A domed lid covers a robotic lawn mower's controls. This fixed piece carries the dome on in front of it and keeps the lid's hinge closed. Sizes from the floor under the middle of the hinge axis, x forward.

- Lid: outer face a sphere of radius 650 with its top at x -74, height 29.5. Its front edge is an arc of radius 249 about x -272.
- Hinge axis at height 17.5. Arms 4.5 thick at y ±24 and ±44 swing past this piece's rear edge. Each has a 5 mm stub on its outer side, 4.5 long, lying in a cradle open at the top.
- Floor: 2.9 mm screws come up at (-16, ±34), (-16, ±55) and (20, ±26).
- The recess round it ends at x 50 and, at the lid's edge, y ±94.5.
- The open lid's arms can push the rear edge up with 90 N each; a hand presses down with 60 N.
- Sun and rain. 10,000 a year.

To the eye this is the front of the lid, so it has the same sphere on top and a rear edge on an arc of radius 251, which leaves an even 2 mm gap. It is a hood with a 2.5 mm wall, moulded in ASA for the sun, its skirt ending 0.5 mm above the floor.

Six posts reach down from the roof to the floor and take the screws from below, so the face stays clean. They also carry the 60 N of a hand straight down. Four of them stand just inside the rear edge, next to the arms, because the open lid levers that edge upward with up to 360 N.

Four short ribs hang over the stubs with 0.3 mm of air. Once the cover is screwed down, the lid can't leave its cradles, and the hinge needs no pin or screw. Shallow notches in the top of the rear edge let the arms swing past.

The model, in CadQuery:

```python
"""Front cover. The brief's datum, on the floor under the middle of the hinge axis, lies at (84, 0, 197.5) here."""

import math
import cadquery as cq

DRAFT = 0.6
SIDES = (1, -1)  # left, right
PILOT = {2.2: 1.7, 2.9: 2.3, 4.2: 3.3}  # holes for thread-forming screws
DISH_Z = 197.5
LID_LOW, LID_WALL, LID_GAP = 198, 2.5, 2
LID_CROWN, LID_R = (10, 227), 650  # x and z of the highest point; radius of the top
LID_REAR, LID_HALF, LID_TAPER, LID_FRONT = -122, 107, 4.7, 133
SEAM_X, SEAM_R = 62, 250
HINGE_X = 84
HINGE_Z = 215
HINGE_YS = (44, 24, -24, -44)
ARM_T = 4.5
STUB_D = 5
FRONT_COVER_SCREWS = [(x, s * y) for x, y in ((68, 55), (68, 34), (104, 26)) for s in SIDES]


def lean(height, angle=DRAFT):
    return abs(height) * math.tan(math.radians(angle))


def between(*levels):
    """A solid through outlines, each given as (sketch, z)."""
    outlines = [sketch.moved(cq.Location((0, 0, z))) for sketch, z in levels]
    return cq.Workplane().placeSketch(*outlines).loft(ruled=True)


def post(x, y, root, end, d):
    """A boss: d across at its end, wider at its root."""
    return cq.Solid.makeCone(d / 2 + lean(end - root), d / 2, abs(end - root), cq.Vector(x, y, root), cq.Vector(0, 0, end - root))


def pilot(x, y, mouth, end, screw):
    """The cored hole for a thread-forming screw."""
    r = PILOT[screw] / 2 + 0.05
    return cq.Solid.makeCone(r, r - lean(end - mouth, 0.5), abs(end - mouth), cq.Vector(x, y, mouth), cq.Vector(0, 0, end - mouth))


def pad(x, y, root, end, length, width):
    """A block or a pocket: length by width at its end, wider at its root."""
    more = lean(end - root)
    return (
        cq.Workplane("XY", origin=(x, y, root))
        .rect(length + 2 * more, width + 2 * more)
        .workplane(offset=end - root)
        .rect(length, width)
        .loft(ruled=True)
    )


def lid_outline(grow=0.0, side=0.0, front=0.0, rear=0.0):
    """Straight sides, closing in by LID_TAPER degrees, between a rear arc and a front arc."""
    tail, nose = LID_REAR - rear - grow, LID_FRONT + front + grow
    rear_r, front_r = 600 + grow, 135 + side / 2 + grow
    slope = math.tan(math.radians(LID_TAPER))

    def corner(x, r, way):
        """Where the left side meets the circle of radius r about (x, 0), to the front (1) or the rear (-1)."""
        y = LID_HALF + side + grow - (x - tail + 1) * slope
        dx = (y * slope + way * math.sqrt((1 + slope**2) * r**2 - y**2)) / (1 + slope**2)
        return x + dx, y - dx * slope

    xr, yr = corner(tail + rear_r, rear_r, -1)
    xf, yf = corner(nose - front_r, front_r, 1)
    return (
        cq.Sketch()
        .segment((xr, -yr), (xf, -yf))
        .arc((xf, -yf), (nose, 0), (xf, yf))
        .segment((xf, yf), (xr, yr))
        .arc((xr, yr), (tail, 0), (xr, -yr))
        .assemble()
        .vertices("<X")
        .fillet(9 + grow)
        .reset()
        .vertices(">X")
        .fillet(68 + side * 0.6 + grow)
        .reset()
    )


def crown(grow=0.0):
    return cq.Workplane("XZ", origin=(LID_CROWN[0], 0, LID_CROWN[1] - LID_R)).sphere(LID_R + grow)


def crown_z(x, y, grow=0.0):
    return LID_CROWN[1] - LID_R + math.sqrt((LID_R + grow) ** 2 - (x - LID_CROWN[0]) ** 2 - y**2)


def hood(under=0.0):
    """Lid and front cover as one, or the room inside them."""
    return (
        between(
            (lid_outline(-under), LID_LOW - under),
            (lid_outline(-under * 1.05), LID_LOW + 2 - under * 0.4),
            (lid_outline(-under * 1.05, -23, -17, -8), LID_LOW + 32 - under * 0.4),
        )
        .intersect(crown(-under))
        .faces("%SPHERE")
        .edges()
        .fillet(4 - under)
    )


def seam(grow):
    plane = cq.Plane(origin=(SEAM_X - SEAM_R, 0, 170), xDir=(-1, 0, 0), normal=(0, 0, 1))
    return cq.Workplane(plane).circle(SEAM_R + grow).extrude(80)


cover = hood().cut(seam(LID_GAP / 2)).cut(hood(LID_WALL))

for x, y in FRONT_COVER_SCREWS:
    cover = cover.union(post(x, y, crown_z(x, y, -1.2), DISH_Z, 6))
for x, y in FRONT_COVER_SCREWS:
    cover = cover.cut(pilot(x, y, DISH_Z, crown_z(x, y, -LID_WALL), 2.9))

for y in HINGE_YS:  # the arms swing past here
    swing = pad(SEAM_X, y, LID_CROWN[1], HINGE_Z, 20, ARM_T + 1.5)
    cover = cover.cut(swing.intersect(seam(LID_GAP / 2 + 0.7)).cut(crown(-1.5)))

keepers = [y + math.copysign(ARM_T / 2 + 2.3, y) for y in HINGE_YS]
for y in keepers:  # keep the lid's stubs in their cradles
    cover = cover.union(pad(HINGE_X, y, crown_z(HINGE_X, y, -1.2), HINGE_Z + STUB_D / 2 + 0.3, 8, 2.4))

result = cover
```
